- Supports one pair of motor feet under the floor of a hydraulic power unit's skid, and takes their load across to the skid's two long rims.
- The skid's floor is 5 mm steel sheet. Its rims are turned up 40 mm, their outer faces 1,110 mm apart; the bends have an outside radius of 10 mm.
- The motor's axis lies 770 mm from one rim's outer face and 340 mm from the other's. Its feet are 254 mm apart in both directions, with one bearer under each pair. Each foot stands on a steel pad of 80 x 80 x 20 mm, welded to the top of the skid's floor, and its M12 screw ends in that pad: the bearer needs no holes.
- Motor, coupling and pump weigh 172 kg. The pump overhangs, so the nearer pair carries almost everything: design for 172 x 9.81 = 1.69 kN.
- A full oil tank, estimated at 430 kg, stands across both bearers too, its middle 205 mm from the first rim's outer face.
- There are 100 mm between skid and workshop floor.
- Oil drips and steady vibration.
- 48 a year.

Thin sheet can't carry this motor between rims more than a metre apart. Taken between the bearer's ends, the bending moment is 1,690 x 755 x 325 / 1,080 = 384 N m. Even a 250 mm wide strip of the 5 mm floor would see 384,000 / (250 x 5² / 6) = 369 N/mm², beyond the yield of mild steel.

A flat bar of 50 x 25 mm brings that down to 384,000 / (50 x 25² / 6) = 74 N/mm². Half the tank's weight adds 2,110 x 190 x 325 / 1,080 = 121 N m, or 23 N/mm², and the sum is still under half of S235's yield. Lying on its 50 mm side it gives the pads under the motor's feet a broad seat, and leaves 75 mm free underneath.

It is sawn to 1,080 mm, so each end stops 15 mm inside the rim's outer face. The bend takes up 10 mm of that, and the last 5 mm of flat sheet are there for the end weld.

The model, in OpenSCAD:

```openscad
// Skid bearer.
// z = 0 is the underside of the skid's floor, and y = 0 lies 330 mm inside the first rim's outer face.

$fn = 96;

skid_y = [-330, 780];
skid_sheet = 5;
bearer = [50, 25];

function size(span) = span[1] - span[0];
function within(span, margin) = [span[0] + margin, span[1] - margin];

// it carries the pump's motor out to the skid's rims
module skid_bearer() {
    ys = within(skid_y, 3 * skid_sheet);
    translate([-bearer[0] / 2, ys[0], -bearer[1]])
        cube([bearer[0], size(ys), bearer[1]]);
}

skid_bearer();
```
